- Function: hold a tray's handle shut, and let go when a button is pressed straight in.
- Datum: axis of its 2 mm steel pin at mid-height; x right, y rearward.
- Handle tongue when shut: front face at y = −4.6, right-hand edge at x = 0.6, 6 high. It leaves forward, and on closing returns from the front with a 45° ramp.
- Button: a rib spanning x = 6.0 to 7.2 and 4 high, its end at y = −4.3, moves rearward by 2.0.
- Return spring: coil of 3.5 outside and 2.8 inside, at x = 8.4. Its far end is at y = 4.7, and it needs 7.5 of length.
- Room: 11.6 high; a wall at x = −3.4, a circuit board at y = 3.3.
- Load: 20 N of pull at the handle's tip puts 21 N forward on the catch.
- 200,000 a year, dry running.

The button moves rearward and the catch must move right, so the pawl is a bell crank. PA6 V0 runs dry on a steel pin and is tough at the beak.

The beak reaches to x = −0.4 and overlaps the tongue by 1.0. A pull on the handle therefore passes close to the pin and hardly turns the pawl. At the neck, 2 thick and 6 high, 21 N at the beak's tip gives 21 × 2.4 / 4 + 21 / 12 = 14 MPa.

The arm lies at y = −4.3, against the button's rib. Two millimetres of press turn it by 21°, which moves the beak 0.75 clear of the tongue. The beak's front has a 45° ramp, so a closing handle pushes it aside.

A spigot 2.4 across and 1.5 long centres the spring. The boss is 11.3 high, almost the full room, and keeps the pawl upright. The mould parts at half height, with the draft on the boss running both ways.

CAD program (FreeCAD, mm):

```python
"""Pawl. Bell crank: the button pushes its arm back, and its hook swings off the handle's tongue."""

import math

import FreeCAD as App
import Part
from FreeCAD import Vector

HEIGHT = 15
DRAFT = 0.6
BORE_D = 2.2
ROOM_H = 11.6
BUTTON_X = 19.6
PLAY = 0.15
PAWL_AT = (11.2, -6.2)
PAWL_R = 2
PAWL_H = 6
ARM_FRONT, ARM_BACK, ARM_END = -4.3, -2.8, 10.2
PAWL = [(1, -4.85), (-0.4, -4.8), (-0.4, -5.3), (0.7, -6.4), (3, -6.4), (3, ARM_FRONT), (ARM_END, ARM_FRONT), (ARM_END, ARM_BACK), (3.6, ARM_BACK), (1.7, 0.6), (1, 0)]
SPIGOT_D = 2.4
SPIGOT_L = 1.5
SLIDING_H = ROOM_H - 2 * PLAY


def drafted_pin(radius, length, draft, base, direction):
    tip = radius - length * math.tan(math.radians(draft))
    return Part.makeCone(radius, tip, length, base, direction)


outline = Part.makePolygon([Vector(x, y, -PAWL_H / 2) for x, y in PAWL + PAWL[:1]])
crank = Part.Face(outline).extrude(Vector(0, 0, PAWL_H))
hub = drafted_pin(PAWL_R, SLIDING_H / 2, DRAFT, Vector(0, 0, 0), Vector(0, 0, 1)).fuse(
    drafted_pin(PAWL_R, SLIDING_H / 2, DRAFT, Vector(0, 0, 0), Vector(0, 0, -1))
)
spigot = drafted_pin(
    SPIGOT_D / 2, SPIGOT_L, 10, Vector(BUTTON_X - PAWL_AT[0], ARM_BACK, 0), Vector(0, 1, 0)
)
bore = Part.makeCylinder(BORE_D / 2, HEIGHT, Vector(0, 0, -HEIGHT / 2))

result = crank.fuse(hub).fuse(spigot).cut(bore).removeSplitter()
Part.show(result)
```
